- Carries a servo motor on a belt axis, and is the fixed ring of the planetary stage below it.
- Datum: the drive housing's top face. It has a 72 mm bore, with a bearing's outer ring 2.5 mm down, and M6 threads on 48 x 68 mm.
- Three planets, 18 teeth, module 0.8, 20°, on a radius of 21.6 mm; their teeth lie from 1.8 mm below the datum to 7.8 mm above.
- Motor: face 15 mm above the datum, flange 84 mm square, pilot 60 x 2.5 mm, M6 screws on a 71 mm square.
- The housing is 116 mm wide.
- Torque held: 24 N m peak on the ring's teeth, and 36 N m at the housing, with the motor's own 12 N m; both reversing. Motor mass about 4 kg.
- Grease inside, dust and splashes outside.
- 600 a year.

Motor, ring and bearing must share one axis, so I make mount and ring one piece. An aluminium plate with a steel ring pressed in would be lighter, but adds a joint that must hold 24 N m. Quenched and tempered 42CrMo4 gives teeth strong enough without hardening afterwards, which would distort them.

The plate is milled, 92 mm square and 15 mm thick. The 72 teeth are broached, and a broach has to pass right through, so they run the full depth up to the motor's pilot bore. Their tips are cut back by 0.1 mm, to a 56.2 mm bore, which leaves 0.3 mm to the planets' roots.

Below, a 71.95 mm spigot, 2.3 mm long, centres the flange and stops 0.2 mm above the bearing. It is relieved inside 67 mm, so that it could only ever touch the outer ring. The four fixing screws are sunk 7 mm, under the motor's flange. The lowest 3 mm of the plate steps in to 82 mm square.

The model, in FreeCAD:

```python
"""Ring gear flange."""

import math
import FreeCAD as App
import Part
from FreeCAD import Vector

Z = Vector(0, 0, 1)
LEAD_IN = 0.5  # chamfer of seats and spigots


def grid(a, b):
    return [(u, v) for u in a for v in b]


def both(v):
    return (-v, v)


PILOT_PLAY = 0.05
HOUSING_H = 56.5
WIDE_FLANGE_W, WIDE_FLANGE_R, WIDE_FLANGE_T, WIDE_FLANGE_STEP = 92, 3, 15, (82, 8, 3)  # the step under it: width, corner, height
WIDE_FLANGE_SCREWS = grid(both(24), both(34))
MOTOR_BOLTS = grid(both(35.5), both(35.5))
MOTOR_PILOT = (60, 2.5)
MODULE = 0.8
GEAR_ANGLE = 20
BACKLASH = 0.03
SUN_TEETH = 36
PLANET_TEETH = 18
ANNULUS_TEETH = SUN_TEETH + 2 * PLANET_TEETH
ANNULUS_BORE = 56.2
CARRIER_BEARING = (55, 72, 9)
CARRIER_BEARING_Z = 45
WIDE_SPIGOT_H = HOUSING_H - CARRIER_BEARING_Z - CARRIER_BEARING[2] - 0.2
SPIGOT_RELIEF = (67, 0.6)  # the spigot ends 0.2 above the bearing, and could touch its outer ring only
WIDE_FLANGE_HOLES = [(10.6, 7, WIDE_FLANGE_SCREWS),  # diameter, depth from the top, places
                     (6.6, WIDE_FLANGE_T, WIDE_FLANGE_SCREWS),
                     (6, WIDE_FLANGE_T, MOTOR_BOLTS)]


def rounded(w, r, z0, z1):
    """A square plate with rounded corners, centred on z."""
    box = Part.makeBox(w, w, z1 - z0, Vector(-w / 2, -w / 2, z0))
    return box.makeFillet(r, [e for e in box.Edges if e.BoundBox.ZLength > (z1 - z0) / 2])


def spigot(d, h):
    """A spigot down from z = 0, with a chamfered end."""
    r = d / 2
    return [Part.makeCylinder(r, h - LEAD_IN, Vector(0, 0, LEAD_IN - h)),
            Part.makeCone(r - LEAD_IN, r, LEAD_IN, Vector(0, 0, -h))]


def bore(d, depth, top):
    """A seat down from top, with a chamfered mouth."""
    r = d / 2
    return [Part.makeCylinder(r, depth - LEAD_IN, Vector(0, 0, top - depth)),
            Part.makeCone(r, r + LEAD_IN, LEAD_IN, Vector(0, 0, top - LEAD_IN))]


def polar(r, a):
    return Vector(r * math.cos(a), r * math.sin(a), 0)


def involute(base, r):
    return math.tan(a := math.acos(min(base / r, 1))) - a


def toothed(teeth, base, tips, roots, half):
    """A toothed outline with a gap on +x. Its flanks are involutes, and radial inside the base circle, where half a gap takes the angle half."""
    foot, step = max(base, roots), 2 * math.pi / teeth
    flank = [(r, half + involute(base, r)) for r in (tips, (tips + 2 * foot) / 3, foot)]
    edges = []
    for a in (k * step for k in range(teeth)):
        down, up = [polar(r, a - h) for r, h in flank], [polar(r, a + h) for r, h in reversed(flank)]
        floor = [polar(roots, a + s * flank[-1][1]) for s in (-1, 0, 1)]
        edges.append(Part.Arc(*down).toShape())
        if base > roots:
            edges.append(Part.makeLine(down[-1], floor[0]))
        edges.append(Part.Arc(*floor).toShape())
        if base > roots:
            edges.append(Part.makeLine(floor[-1], up[0]))
        edges.append(Part.Arc(*up).toShape())
        edges.append(Part.Arc(up[-1], polar(tips, a + step / 2), polar(tips, a + step - flank[0][1])).toShape())
    return Part.Face(Part.Wire(edges))


def gear_teeth(teeth, thinned, roots, addendum):
    pitch = MODULE * teeth / 2
    base = pitch * math.cos(math.radians(GEAR_ANGLE))
    return toothed(teeth, base, pitch + addendum * MODULE, roots, (math.pi * MODULE / 2 + thinned) / 2 / pitch - involute(base, pitch))


def annulus_room():
    """What the ring's teeth enclose; one of their gaps lies on +x."""
    return gear_teeth(ANNULUS_TEETH, -BACKLASH, ANNULUS_BORE / 2, 1.25).rotated(Vector(0, 0, 0), Z, 180 / ANNULUS_TEETH)


wide, corner, high = WIDE_FLANGE_STEP
part = rounded(WIDE_FLANGE_W, WIDE_FLANGE_R, high, WIDE_FLANGE_T)
part = part.multiFuse([rounded(wide, corner, 0, high), *spigot(CARRIER_BEARING[1] - PILOT_PLAY, WIDE_SPIGOT_H)]).removeSplitter()

for tool in bore(MOTOR_PILOT[0] + PILOT_PLAY, 3, WIDE_FLANGE_T):
    part = part.cut(tool)
for d, depth, at in WIDE_FLANGE_HOLES:
    part = part.cut([Part.makeCylinder(d / 2, depth, Vector(x, y, WIDE_FLANGE_T - depth)) for x, y in at])
part = part.cut(Part.makeCylinder(SPIGOT_RELIEF[0] / 2, SPIGOT_RELIEF[1], Vector(0, 0, -WIDE_SPIGOT_H)))

room = annulus_room().translated(Vector(0, 0, -WIDE_SPIGOT_H))
part = part.cut(room.extrude(Z * (WIDE_FLANGE_T + WIDE_SPIGOT_H)))

result = part
Part.show(result)
```
